We need the lower half of a clamp that holds a multicopter's arm tube above its bottom plate. Measure from the tube's axis. The carbon tube is 30 mm outside, and the plate's top face lies 20 mm below the axis. The upper half has M4 threads 20 mm either side of the axis, and its parting face is 0.5 mm above it. The plate has clearance holes for M4 screws 11.5 mm either side, and a 3.1 mm hole on the centre line for a 3 mm m6 dowel. The tube has a matching 3.1 mm hole underneath. The arm must be clamped complete at the bench, then set on the plate and located by the dowel. The worst clamp carries 540 N, along the vertical. Two clamps hold each of six arms: 480 pieces a year.

The clamp has two jobs at different times: grip the tube at the bench, then sit flat on the plate. So it gets two sets of fixings.

Two M4 screws at ±20 mm pull the halves together. Their heads sink in 7.5 mm recesses, 12 mm deep from the plate's side, which leaves the foot flat and 7.5 mm of metal under each head. The part stops 0.5 mm short of the axis; with the upper half that leaves a 1 mm gap, so the screws squeeze the tube and not each other.

Two threads at ±11.5 mm, 8 mm deep, take the plate's screws. The dowel hole between them is 2.98 mm, so the dowel is pressed in and stays with the arm.

The section is constant along the tube. I profile it from 6061-T6 plate, face it to 14 mm, drill it on edge and anodise it. It is 50 mm wide, which leaves 1.25 mm outside each recess.

The part in FreeCAD (millimetres):

```python
"""Lower clamp. Both halves are bolted on the tube at the bench; a dowel then places the arm on the bottom plate, and two screws hold it there.
Drawn upside down: the tube's axis is at z = 0, and the foot that meets the plate is at z = 20."""

import FreeCAD as App
import Part
from FreeCAD import Vector

M4_CLEAR = 4.5
PLATE_GAP = 40
CLAMP_W = 50
CLAMP_GAP = 1
CLAMP_BOLT = 20
CLAMP_T = 14
CLAMP_FOOT, CLAMP_RECESS, CLAMP_RECESS_D, ROOT_KEY_PRESS = 11.5, 12, 7.5, 0.02
TUBE_D = 30
KEY_D = 3


def post(d, z0, z1, spots=((0, 0),)):
    """Upright rounds, or holes."""
    return [Part.makeCylinder(d / 2, z1 - z0, Vector(x, y, z0)) for x, y in spots]


def rounded(x0, x1, y0, y1, z0, z1, radius):
    box = Part.makeBox(x1 - x0, y1 - y0, z1 - z0, Vector(x0, y0, z0))
    edges = [e for e in box.Edges if e.BoundBox.XLength > (x1 - x0) / 2]
    return box.makeFillet(radius, edges)


CLAMP_HOLES, FOOT_HOLES = [[(0, s * y) for s in (-1, 1)] for y in (CLAMP_BOLT, CLAMP_FOOT)]

high = PLATE_GAP / 2
part = rounded(-CLAMP_T / 2, CLAMP_T / 2, -CLAMP_W / 2, CLAMP_W / 2, CLAMP_GAP / 2, high, 1)
part = part.cut(Part.makeCylinder(TUBE_D / 2, CLAMP_T, Vector(CLAMP_T / 2, 0, 0), Vector(-1, 0, 0)))
for holes in (
    post(M4_CLEAR, 0, high, CLAMP_HOLES),
    post(CLAMP_RECESS_D, high - CLAMP_RECESS, high, CLAMP_HOLES),
    post(4, 0, high, FOOT_HOLES),
    post(KEY_D - ROOT_KEY_PRESS, 0, high),
):
    for hole in holes:
        part = part.cut(hole)

result = part.removeSplitter()
Part.show(result)
```
